- Carries a servo motor upright on a robot's turret and centres its pinion to a gear below. Datum: the motor's axis and its mounting face.
- Motor: 130 mm square flange, pilot 110 mm across and 6 high, M8 screws on a 145 mm circle, from above. The pinion, 46 mm across, is already on the shaft and must pass through.
- Turret: a round seat 96 mm across, 24 mm below the motor's face, with a 56 mm H7 bore and six M6 threads on a 74 mm circle, the first 6° to the left of straight ahead, seen from above. Outside the seat the deck lies 19 mm below the motor's face.
- On one side a boss begins 71 mm from the axis.
- Gear force about 0.5 kN at peak.
- Grease below must stay in, and coolant mist out.
- Quantity: 300 a year.

The motor's screws lie on a 145 mm circle and the turret's seat is only 96 mm across, so the part has to step from wide to narrow while keeping both bores in line. I mill it from 6061 plate; the load is small and the accuracy comes from two round fits.

The upper plate is 138 mm square and 18 thick, which clears the deck by 1 mm and the boss by about 2. The M8 threads run through it. Below it a 92 mm collar stands on the seat, and a 3 mm high spigot enters the 56 mm bore.

The six M6 heads sit in counterbores in the floor of the motor's recess. They are 7 mm deep, so the motor's pilot passes over them. The 50 mm through bore lets the 46 mm pinion come out with the motor.

One O-ring groove surrounds the pilot, and another lies in the collar outside the M6 holes.

The part in build123d (millimetres):

```python
"""Motor adapter."""

import math
from typing import NamedTuple
from build123d import *

PITCH = {2: 0.4, 3: 0.5, 4: 0.7, 5: 0.8, 6: 1, 8: 1.25, 10: 1.5, 12: 1.75, 14: 1, 16: 2, 20: 1.5, 25: 1.5, 32: 1.5}  # 14 and 20 to 32: the fine threads of fittings
TAP_DRILL = {3: 2.5, 4: 3.3, 5: 4.2, 6: 5, 8: 6.8, 10: 8.5, 12: 10.2, 14: 13, 16: 14, 20: 18.5, 25: 23.5}
CLEARANCE = {3: 3.4, 4: 4.5, 5: 5.5, 6: 6.6, 8: 9, 10: 11, 12: 13.5, 16: 18}
COUNTERBORE = {3: 6, 4: 8, 5: 10, 6: 11, 8: 15, 10: 18}
CAP_HEAD = {3: (5.5, 2.5), 4: (7, 3), 5: (8.5, 4), 6: (10, 5), 8: (13, 6), 10: (16, 8), 12: (18, 10), 16: (24, 14)}  # ISO 4762: across, key
POINT = 140
LEAD_IN = 0.5  # chamfer at every seat and spigot
STOCK = 3  # machining stock on castings
DRAFT = 1.2  # walls lean this much from the parting
FIT = True  # marks a step of a bore that centres something: H7
WAYS = {"+X": (1, 0, 0), "-X": (-1, 0, 0), "+Y": (0, 1, 0), "-Y": (0, -1, 0), "+Z": (0, 0, 1), "-Z": (0, 0, -1)}


def facing(out, level, u=0, v=0):
    """A place on the face at that level, with z along out. u and v are the two other axes, in the order x, y, z."""
    origin = {"X": (level, u, v), "Y": (u, level, v), "Z": (u, v, level)}[out[1]]
    return Location(Plane(origin, (0, 1, 0) if out[1] == "X" else (1, 0, 0), WAYS[out]))


def on(out, level, places):
    return [facing(out, level, *place) for place in places]


def polar(r, angle, centre=(0, 0)):
    return (centre[0] + r * math.cos(math.radians(angle)), centre[1] + r * math.sin(math.radians(angle)))


def ring(pcd, count, first=0, centre=(0, 0)):
    return [polar(pcd / 2, first + 360 * k / count, centre) for k in range(count)]


def corners(du, dv, centre=(0, 0)):
    return [(centre[0] + a * du / 2, centre[1] + b * dv / 2) for a, b in ((1, 1), (-1, 1), (-1, -1), (1, -1))]


def radial(r, angle, z):
    """A place on a cylinder about z, with its own z pointing outward."""
    return Rot(0, 0, angle) * Pos(r, 0, z) * Rot(0, 90, 0)


def slope(length, angle=DRAFT):
    return length * math.tan(math.radians(angle))


class Holes(NamedTuple):
    """Like holes. seats: their mouths. core: depth of the drilled hole under a blind thread or a reamed length. sunk: a counterbore (d, depth)."""

    seats: list
    kind: str
    d: float
    depth: float
    core: float = 0
    sunk: tuple = ()
    point: float = POINT

    @property
    def drill(self):
        return TAP_DRILL[self.d] if self.kind == "tap" else round(self.d - 0.2, 1) if self.kind == "ream" else self.d

    def profile(self):
        r, core = self.d / 2, self.drill / 2
        mouth = [(self.sunk[0] / 2, 0), (self.sunk[0] / 2, -self.sunk[1]), (r, -self.sunk[1])] if self.sunk else [(r, 0)]
        foot = [(core, -self.depth), (core, -self.core), (0, -self.core - slope(core, 90 - self.point / 2))] if self.core else [(0, -self.depth)]
        return list(dict.fromkeys([(0, 0), *mouth, (r, -self.depth), *foot]))


def tapped(seats, m, depth, blind=True):
    return Holes(seats, "tap", m, depth, depth + 2 * PITCH[m] if blind else 0)


class Bolts(NamedTuple):
    """A set of screws. seats: under the heads. grip: from there to the tapped piece. through: that piece's thickness, if it is tapped through."""

    seats: list
    m: int
    length: float
    grip: float
    sunk: float = 0
    through: float = 0
    head: str = "ISO4762"

    def within(self, place):
        return self._replace(seats=[place.inverse() * seat for seat in self.seats])

    def lowered(self, by):
        return [seat * Pos(0, 0, -by) for seat in self.seats]

    @property
    def clearance(self):
        return Holes(self.lowered(-self.sunk), "drill", CLEARANCE[self.m], self.sunk + self.grip, sunk=(COUNTERBORE[self.m], self.sunk) if self.sunk else ())

    @property
    def thread(self):
        depth = self.through or math.ceil(self.length - self.grip + 1.5 * PITCH[self.m])
        return tapped(self.lowered(self.grip), self.m, depth, not self.through)

    @property
    def places(self):
        return [(seat.position.X, seat.position.Y) for seat in self.seats]


class Bore(NamedTuple):
    """A stepped bore at a mouth: (d, depth, fit) for each step. Fits have a lead-in."""

    at: Location
    steps: list

    def profile(self):
        points, top = [(0, 0)], 0
        for d, depth, fit in self.steps:
            points += [(d / 2 + LEAD_IN, -top), (d / 2, -top - LEAD_IN)] if fit else [(d / 2, -top)]
            points.append((d / 2, -depth))
            top = depth
        return [*points, (0, -top)]

    def cored(self, count):
        """The core that leaves stock in the first steps, from well outside the mouth."""
        ends = [(d - 2 * STOCK, STOCK - depth) for d, depth, _ in self.steps[:count]]
        return [(d, start, end) for (d, end), start in zip(ends, [4 * STOCK] + [end for _, end in ends])]


def bore(out, level, centre, *steps):
    """Steps as (d, the level at which it ends) or (d, level, FIT)."""
    return Bore(facing(out, level, *centre), [(d, abs(end - level), bool(fit)) for d, end, *fit in steps])


class Groove(NamedTuple):
    """The room of an O-ring of that bore, squeezed 23%: a face groove, or the corner of a seat."""

    at: Location
    ring: float
    cord: float = 3
    width: float = 4
    depth: float = 2.3

    def profile(self):
        inner, outer = (self.ring + self.cord - self.width) / 2, (self.ring + self.cord + self.width) / 2
        return [(inner, 0), (outer, 0), (outer, -self.depth), (inner, -self.depth)]

    @property
    def seat(self):
        return self.at * Pos(0, 0, -self.depth / 2)


CORD_2 = (2, 2.5, 1.55)


class Plug(NamedTuple):
    """An angled plug. z = 0 is its socket's face, and its lead leaves toward +y. No two kinds mate."""

    name: str
    across: float
    high: float  # of the lead
    reach: float
    rise: float  # of the socket
    size: float  # a round plug's thread, or the width of a flat one's tongue
    depth: float
    grams: float
    flat: bool = False

    @property
    def screws(self):
        """A flat plug's two captive M2 screws."""
        return [Pos(side * (self.across / 2 - 2), 0) for side in (1, -1)]


LARGE_PLUG = Plug("angled circular power plug M23, 4 x 40 A 630 V and 2 brake contacts", 27, 22, 27, 5, 23, 6, 110)
LARGE_ENCODER_PLUG = Plug("angled circular encoder plug M17, 9 contacts, screened", 21, 20, 27, 5, 17, 6, 45)
LARGE_PLUGS = (LARGE_PLUG, LARGE_ENCODER_PLUG)


class Motor(NamedTuple):
    """z = 0 is the flange's face; the shaft points to +z, the sockets to +x, or to the corner beside it."""

    name: str
    frame: float
    corner: float
    flange: float
    pilot: tuple  # d, height
    pcd: float
    m: int
    body: float
    lengths: tuple  # to the end of the stator, the brake, the encoder
    cap: float
    shaft: tuple  # d, shoulder, length
    key: float  # its length; 0: a flat
    plugs: tuple  # power, encoder
    grams: tuple  # stator, rotor, brake, encoder
    turns: tuple = (180, 180)  # of its plugs
    on_corner: bool = False

    def screws(self, count=4):
        return ring(self.pcd, count, 45)

    @property
    def relief(self):
        """Across the body's corners, which are cut back to pass the screws."""
        return self.pcd - CAP_HEAD[self.m][0] - 3

    def sockets(self):
        (power, encoder), (across, angle) = self.plugs, (self.relief, 45) if self.on_corner else (self.body, 0)
        seats = radial(across / 2 + power.rise, angle, power.across / 2 + 2.5 - self.lengths[0]), radial(self.cap / 2 + encoder.rise, angle, -sum(self.lengths[1:]) / 2)
        return [seat * Rot(0, 0, turn) for seat, turn in zip(seats, self.turns)]


SERVO = "AC servo motor 200 V {} with shaft seal, 24 V brake and 17-bit absolute encoder that reads its thermal protector"
MOTOR1 = Motor(SERVO.format("1.2 kW 5.7 N m, 3000 rpm at most, 130 frame,"), 130, 165, 12, (110, 6), 145, 8, 120, (98, 128, 160), 96, (22, 8, 58), 40, LARGE_PLUGS, (4100, 1500, 1100, 300))
MODULE = 2
GEAR_TEETH = 79
PINION_TEETH = 21
MESH_ANGLE = 96
PINION_AT = polar(MODULE * (GEAR_TEETH + PINION_TEETH) / 2, MESH_ANGLE)
LOBE_R, ADAPTER_SEAT, ADAPTER_SPIGOT = 46, 297, (56, 3)
ADAPTER_W, ADAPTER_CORNER, ADAPTER_T, MOTOR1_Z = 138, 12, 18, 321
ADAPTER_AT = Pos(*PINION_AT, MOTOR1_Z)
ADAPTER_H = MOTOR1_Z - ADAPTER_SEAT
ADAPTER_RECESS = bore("+Z", 0, (0, 0), (MOTOR1.pilot[0], -6.5, FIT), (50, -ADAPTER_H - ADAPTER_SPIGOT[1]))
ADAPTER_GROOVE, COLLAR_GROOVE = Groove(Location(), 118), Groove(facing("-Z", -ADAPTER_H), 84, *CORD_2)
ADAPTER_BOLTS = Bolts(on("+Z", MOTOR1_Z - 13.5, ring(74, 6, MESH_ANGLE + 30, PINION_AT)), 6, 20, ADAPTER_H - 13.5, 7)
MOTOR1_BOLTS = Bolts([ADAPTER_AT * Pos(x, y, MOTOR1.flange) for x, y in MOTOR1.screws()], 8, 25, MOTOR1.flange, through=ADAPTER_T)


def turned(profile):
    """The solid that a profile of (r, z) sweeps about z."""
    return Solid.revolve(Face(Wire.make_polygon([(r, 0, z) for r, z in profile])), 360, Axis.Z)


def half_section(profile, *fillets):
    """A profile of (r, z) as a sketch to revolve about z; fillets: (index of the corner, radius)."""
    with BuildSketch(Plane.XZ) as sketch:
        Polygon(*profile, align=None)
        for index, radius in fillets:
            fillet(sketch.vertices().sort_by_distance(profile[index])[0], radius)
    return sketch.sketch


def core(bore, count):
    """The core for the first steps of a bore, with round edges and draft on its print."""
    steps = bore.cored(count)
    profile = [(0, steps[0][1]), (steps[0][0] / 2 - slope(steps[0][1], 2), steps[0][1]), (steps[0][0] / 2, STOCK)]
    for (d, _, end), (next_d, _, _) in zip(steps, [*steps[1:], (0, 0, 0)]):
        profile += [(d / 2, end), (next_d / 2, end)]
    with BuildPart() as part:
        revolve(half_section(profile, *[(k, STOCK) for k in range(3, len(profile), 2)]), Axis.Z)
    return bore.at * part.solid()


def outline(points, radius):
    """A polygon with round corners."""
    with BuildSketch() as sketch:
        Polygon(*points, align=None)
        fillet(sketch.vertices(), radius)
    return sketch.sketch


def rectangle(width, height, radius, centre=(0, 0)):
    return outline(corners(width, height, centre), radius)


def cut(*features):
    """Takes holes, bores and grooves out of the piece that is being built."""
    tools = [place * tool for feature in features for tool in [turned(feature.profile())] for place in getattr(feature, "seats", None) or [feature.at]]
    add(tools, mode=Mode.SUBTRACT)


def spigot(d, z, way, size=LEAD_IN):
    """The two points of a lead-in at the end z of a round that lies toward way."""
    return [(d / 2 - size, z), (d / 2, z + way * size)]


def mouth(d, z, way, size=LEAD_IN):
    """The same for a bore."""
    return [(d / 2 + size, z), (d / 2, z + way * size)]


ADAPTER_HOLES = [ADAPTER_BOLTS.within(ADAPTER_AT).clearance, MOTOR1_BOLTS.within(ADAPTER_AT).thread]

end = -ADAPTER_H - ADAPTER_SPIGOT[1]
with BuildPart() as adapter:
    extrude(rectangle(ADAPTER_W, ADAPTER_W, ADAPTER_CORNER), ADAPTER_T, dir=(0, 0, -1))
    revolve(half_section([(0, -ADAPTER_T), (LOBE_R, -ADAPTER_T), (LOBE_R, -ADAPTER_H), (ADAPTER_SPIGOT[0] / 2 - 0.01, -ADAPTER_H), *spigot(ADAPTER_SPIGOT[0] - 0.02, end, 1)[::-1], (0, end)]), Axis.Z)
    cut(ADAPTER_RECESS, ADAPTER_GROOVE, COLLAR_GROOVE, *ADAPTER_HOLES)

result = adapter.part
```
